Please design the cover that closes the rod end of a hydraulic cylinder, guides the rod and seals it. The cylinder balances a robot arm and strokes all day.

The rod is hard-chromed, 27.92 mm across. Your datum is the front face of the cylinder head. Behind it is a 50 mm bore, with oil passages 10 mm across entering at 32 mm depth; these must stay open. In the face are four M10 threads, 20 mm deep, on a 90 mm circle. In front, a rubber dust boot is banded on; its collar has a bore of 64.6 mm and a wall of 3.7 mm, is 18 mm deep and stretches a little. The tightened band is 73.2 mm across.

Seals are chosen: a U-cup of 28 × 36 × 5.8 mm on the rod, and an O-ring of 3 mm cord in the bore. Pressure reaches 260 bar in work, and a disc bursts at 320. Make it for 300 machines a year.

At 320 bar the oil pushes on the ring between bore and rod, 1,348 mm², with 43 kN. Four M10 screws share that at 10.8 kN each, or 186 MPa in the thread.

I turn the gland from continuously cast ductile iron. The bar is dense enough to hold oil, and the graphite lets the chromed rod run straight in the metal, so there is no separate guide bush. The 28 mm bore is 60 mm long, which steadies the rod.

The spigot is 49.96 mm across and goes 26 mm deep, 1 mm short of the oil passages. Its O-ring groove runs from 10.6 to 16 mm in, and a tapered nose leads it into the bore. The flange is 110 mm across and 18 mm thick. The U-cup's groove, 36 mm across and 6.3 mm wide, sits inside it.

The O-ring's groove is 5.4 mm wide, which leaves room for a back-up ring 1.4 mm thick on the flange side of the O-ring. A groove of 4 mm would hold only a bare O-ring, which is good for about 100 bar; at 260 bar, stroke after stroke, it would be squeezed into the gap round the spigot and leak. The back-up ring is of PTFE, slit to go over the spigot, and is ordered with the O-ring.

A nose of 66 mm, 16 mm long, stretches the boot's collar and leaves 4 mm beside the screw heads. Collar and tightened band fill 3.6 mm of that, so 0.4 mm stays free.

The part in build123d (millimetres):

```python
"""Rod gland."""

import math
from collections import namedtuple
from build123d import *

Bore = namedtuple("Bore", "plane d top floor clear lead", defaults=(0, 0))
Holes = namedtuple("Holes", "plane spots d depth kind sink pitch", defaults=("drill", None, None))
CUT = Mode.SUBTRACT
CENTRE = [(0, 0)]
PITCH = {2.5: 0.45, 3: 0.5, 4: 0.7, 5: 0.8, 6: 1, 8: 1.25, 10: 1.5, 12: 1.75, 16: 2, 24: 3}
CLEAR = {2.5: 2.7, 3: 3.2, 4: 4.5, 5: 5.5, 6: 6.6, 8: 9, 10: 11, 12: 13.5, 16: 17.5, 24: 26}
POINT = math.tan(math.radians(20)) / 2  # a drill's point, a mm of diameter
PLAY = 0.04
GROOVE = (4, 2.4)
BACK_UP = 1.4  # the ring that backs the O-ring, on the flange's side
BALANCER_BORE = 50
BALANCER_ROD = 28
ROD_GROOVE = (36, 6.3)


def polar(r, angle, about=(0, 0)):
    return about[0] + r * math.cos(math.radians(angle)), about[1] + r * math.sin(math.radians(angle))


def ring(count, pcd, start=None):
    """Spots on a bolt circle; the first lies half a step from x unless start is given."""
    return [polar(pcd / 2, (180 / count if start is None else start) + 360 * k / count) for k in range(count)]


def up(z, at=(0, 0), turn=0, on=Plane.XY):
    """The face at height z that looks along z."""
    return Plane(on.location * Pos(*at, z) * Rot(0, 0, turn))


def down(z, at=(0, 0), turn=0, on=Plane.XY):
    """The face at height z that looks against z."""
    return Plane(on.location * Pos(*at, z) * Rot(0, 0, turn) * Rot(180, 0, 0))


def discs(d, z0, z1, spots=CENTRE, on=Plane.XY, mode=Mode.ADD):
    with BuildSketch(on.offset(z0)) as sketch:
        with Locations(*spots):
            Circle(d / 2)
    extrude(sketch.sketch, z1 - z0, dir=on.z_dir, mode=mode)


def revolved(profile, spots, on):
    """A profile of (radius, height), revolved about each spot."""
    solid = Solid.revolve(Face(Wire.make_polygon([(r, 0, z) for r, z in profile])), 360, Axis.Z)
    return [on.location * Pos(*spot) * solid for spot in spots]


def turned(profile, spots=CENTRE, on=Plane.XY, mode=Mode.ADD):
    add(revolved(profile, spots, on), mode=mode)


def bush(bore, outer, z0, z1, edge=0.0, mode=Mode.ADD):
    a, b = bore / 2, outer / 2
    turned([(a, z0 + edge), (a + edge, z0), (b - edge, z0), (b, z0 + edge), (b, z1 - edge), (b - edge, z1), (a + edge, z1), (a, z1 - edge)] if edge else [(a, z0), (b, z0), (b, z1), (a, z1)], mode=mode)


def pitch_of(holes):
    return holes.pitch or PITCH[holes.d]


def pilot_drill(holes):
    """Diameter and full depth of the drill that goes before a tap or a reamer."""
    if holes.kind.startswith("tap"):
        return round(holes.d - pitch_of(holes), 1), holes.depth + 3 * pitch_of(holes)
    return holes.d - 0.3, holes.depth + 0.6


def machine(features):
    """Cuts bores, faces and holes."""
    cutters = []
    for f in features:
        r = f.d / 2
        if isinstance(f, Bore):
            mouth = [(r, f.top - f.lead), (r + f.lead, f.top)] if f.lead else [(r, f.top)]
            cutters += revolved([(0, f.floor), (r, f.floor), *mouth, (0, f.top)], CENTRE, f.plane)
            continue
        profile = [(0, 0), (f.sink[0] / 2, 0), (f.sink[0] / 2, -f.sink[1]), (r, -f.sink[1])] if f.sink else [(0, 0), (r, 0)]
        if f.kind == "tap":
            d, depth = pilot_drill(f)
            profile += [(r, -f.depth), (d / 2, -f.depth), (d / 2, -depth), (0, -depth - POINT * d)]
        else:
            profile += [(r, -f.depth), (0, -f.depth - POINT * f.d * (f.kind == "ream"))]
        cutters += revolved(profile, f.spots, f.plane)
    add(cutters, mode=CUT)


def solid_of(profile):
    turned([(0, profile[0][1]), *profile, (0, profile[-1][1])])


GLAND_SCREWS = ring(4, 90)
GLAND_SPIGOT, GLAND_FLANGE, GLAND_NOSE = 26, 18, 16
GLAND_PROFILE = [(BALANCER_BORE / 2 - 1.5, -GLAND_SPIGOT), (BALANCER_BORE / 2 - PLAY / 2, 3 - GLAND_SPIGOT), (BALANCER_BORE / 2 - PLAY / 2, 0), (54, 0), (55, 1), (55, GLAND_FLANGE - 1), (54, GLAND_FLANGE), (33, GLAND_FLANGE), (33, GLAND_FLANGE + GLAND_NOSE - 1), (32, GLAND_FLANGE + GLAND_NOSE)]
GLAND_GROOVES = (-14, 8)
GLAND_HOLES = [Holes(up(GLAND_FLANGE), GLAND_SCREWS, CLEAR[10], GLAND_FLANGE)]

with BuildPart() as part:
    solid_of(GLAND_PROFILE)
    machine([Bore(down(-GLAND_SPIGOT), BALANCER_ROD, 0, -70, lead=1), *GLAND_HOLES])
    outer, inner = GLAND_GROOVES
    bush(BALANCER_BORE - 2 * GROOVE[1], 70, outer - GROOVE[0] / 2, outer + GROOVE[0] / 2 + BACK_UP, mode=CUT)
    discs(ROD_GROOVE[0], inner - ROD_GROOVE[1] / 2, inner + ROD_GROOVE[1] / 2, mode=CUT)

result = part.part
```
